Inside an isolator's sealed door, a swinging latch must let the shaft's cross pin pass in OFF and hold the door by it in ON, and do the reverse when either of two coned pins is pressed; 4,000 are made a year. From the shaft's axis and the door's front face, the 3 × 20 mm cross pin stands 2.3 mm in front, level in OFF and 68° clockwise in ON, and the latch has a space 1 to 4.4 mm behind, from 18.5 mm left to 33.5 mm right and 22 mm up and down, with a 4.15 mm pivot hole in its floor at 28.5 mm right, 3 mm up. In this space stand two 6.6 mm screw bosses, at (5, 19.5) and (−5, −19.5) mm, and the spring's seat, 14 to 24 mm right and 9.5 to 16.5 mm down. The coned pins, 5.5 mm widening to 10 and 8.3 mm, act at (13.5, 10) and (19, 0) mm, a spring pushes right with about 4 N at (28.5, −13) mm, and a 10.5 × 12 mm floor window at (−3.5, 12) mm gives room for a means to latch the door again in ON.

One window does both jobs, because a swing of about 8° changes which pin position fits it. At rest its level slot, 5.4 mm high at the left end, passes the 3 mm pin in OFF. In ON the pin's upper end stands 9.3 mm up, in front of solid metal that begins at 6.7 mm, and the door is held.

Swung up, that edge rises to about 11 mm and frees the pin in ON. The slot's left end rises too, and its lower edge then bars the level pin in OFF.

Each coned pin has an eye set off centre, so its cone pushes on one side only. The pushes suit the distances from the pivot: 2.25 mm at 16.6 mm and 1.4 mm at 10 mm both give about 8°.

A ramp on the back, at 32° to the closing direction, lets the cross pin push the latch aside when the door is shut in ON. Zinc die casting forms plate, ramp and 4 mm pivot stub together. The plate is 3 mm thick, with 0.2 mm free on either face.

The part in CadQuery (millimetres):

```python
"""Interlock slider. At rest the cross pin passes its window in OFF only. Swung up, it lets the pin pass in ON and bars it in OFF."""

from math import radians, tan
import cadquery as cq

SHEET = 1  # thickness of the door's sheet, behind which the slider lies
PLATE = 3
TOOL_X = -10
TOOL_Y = 13.5
PLUNGER_X = 19
CROSS_PIN_L = 20
SLIDER_PIVOT = (28.5, 3)
SLIDER_STUB = 4
SLIDER_SPRING_Y = -13
SLIDER_GAP, SLIDER_TOOTH, SLIDER_EDGE, LATCH_X, LATCH_W, LATCH_H, LATCH_ANGLE = 2.7, 6.8, 6.7, -4, 7, 7.5, 32
SLIDER_Z = -SHEET - 0.2
BACK_Z = SLIDER_Z - PLATE - 0.2
RELEASE_AT, PADLOCK_AT = (TOOL_Y, -TOOL_X), (PLUNGER_X, 0)  # the coned pins: the first is pressed in ON, the second in OFF
CONES = {RELEASE_AT: 10, PADLOCK_AT: 8.3}
SPIGOT_D = 5.5
UP = cq.Vector(0, 0, 1)


def post(d, z0, z1, at, taper):
    """Round boss or hole from z0 down to z1, which narrows on the way by the taper."""
    r, h = d / 2, z0 - z1
    return cq.Workplane(obj=cq.Solid.makeCone(r, r - h * tan(radians(taper)), h, cq.Vector(*at, z0), -UP))


def outline(points, z, inset=0, r=0.6):
    """Counter-clockwise outline with rounded corners, moved inwards by the inset; the corner arcs stay concentric."""
    points = [cq.Vector(x, y, z) for x, y in points]
    arcs = []
    for a, b, c in zip(points[-1:] + points[:-1], points, points[1:] + points[:1]):
        u, v = (b - a).normalized(), (c - b).normalized()
        turn = u.cross(v).z
        radius = r - inset if turn > 0 else r + inset
        corner = b + UP.cross(u + v) * (inset / (1 + u.dot(v)))
        setback = radius * abs(turn) / (1 + u.dot(v))
        middle = corner + (v - u).normalized() * (radius * (2 / (u + v).Length - 1))
        arcs.append((corner - u * setback, middle, corner + v * setback))
    edges = []
    for arc, following in zip(arcs, arcs[1:] + arcs[:1]):
        edges += [cq.Edge.makeThreePointArc(*arc), cq.Edge.makeLine(arc[2], following[0])]
    return cq.Wire.assembleEdges(edges)


def drafted(points, taper):
    """Plate or window from the slider's face to its back, which narrows on the way by the taper."""
    wires = [outline(points, SLIDER_Z), outline(points, SLIDER_Z - PLATE, PLATE * tan(radians(taper)))]
    return cq.Workplane(obj=cq.Solid.makeLoft(wires, True))


def slider_eye(at):
    """The eye lies against the pin's spigot, so that the cone swings the slider."""
    way = UP.cross((cq.Vector(*at) - cq.Vector(*SLIDER_PIVOT)).normalized())
    return (cq.Vector(*at) + way * ((CONES[at] - SPIGOT_D) / 2 + 0.3)).toTuple()[:2]


(px, py), back, reach = SLIDER_PIVOT, SLIDER_Z - PLATE, CROSS_PIN_L / 2 + 2.3
gap, tooth, edge, land = SLIDER_GAP, SLIDER_TOOTH, SLIDER_EDGE, 0.7
ramp = (LATCH_H - land) * tan(radians(LATCH_ANGLE))

plate = drafted(
    [(-17, 11), (-17, -7), (-11, -7), (0, -18.5), (12, -18.5), (12, -9), (px, -7), (px, SLIDER_SPRING_Y - 3),
     (px + 4, SLIDER_SPRING_Y - 3), (px + 4, py + 3), (17, 16), (10, 16), (5, 11)], 2)
window = drafted(
    [(-reach, gap), (-reach, -gap), (-tooth, -gap), (-tooth, -6), (1.5, -15), (tooth + 1.5, -15), (tooth, -gap), (reach, -gap),
     (reach, edge), (-tooth - 0.7, edge), (-tooth, gap)], -2)
latch = (
    cq.Workplane("XY", origin=(LATCH_X, edge + ramp / 2 + 1.3, SLIDER_Z))
    .rect(LATCH_W, ramp)
    .extrude(-LATCH_H, taper=2)
)
latch_ramp = (  # on this ramp the door latches again in ON
    cq.Workplane("YZ", origin=(LATCH_X - LATCH_W / 2, 0, 0))
    .polyline([(edge, SLIDER_Z - land), (edge, SLIDER_Z - LATCH_H), (edge + ramp, SLIDER_Z - LATCH_H)])
    .close()
    .extrude(LATCH_W + 1)
)

result = plate.cut(window).union(latch).cut(latch_ramp)
result = result.union(post(SLIDER_STUB, back, BACK_Z - PLATE, SLIDER_PIVOT, 1))
for at, cone in CONES.items():
    result = result.cut(post(cone + 0.6, SLIDER_Z, back, slider_eye(at), -2))
```
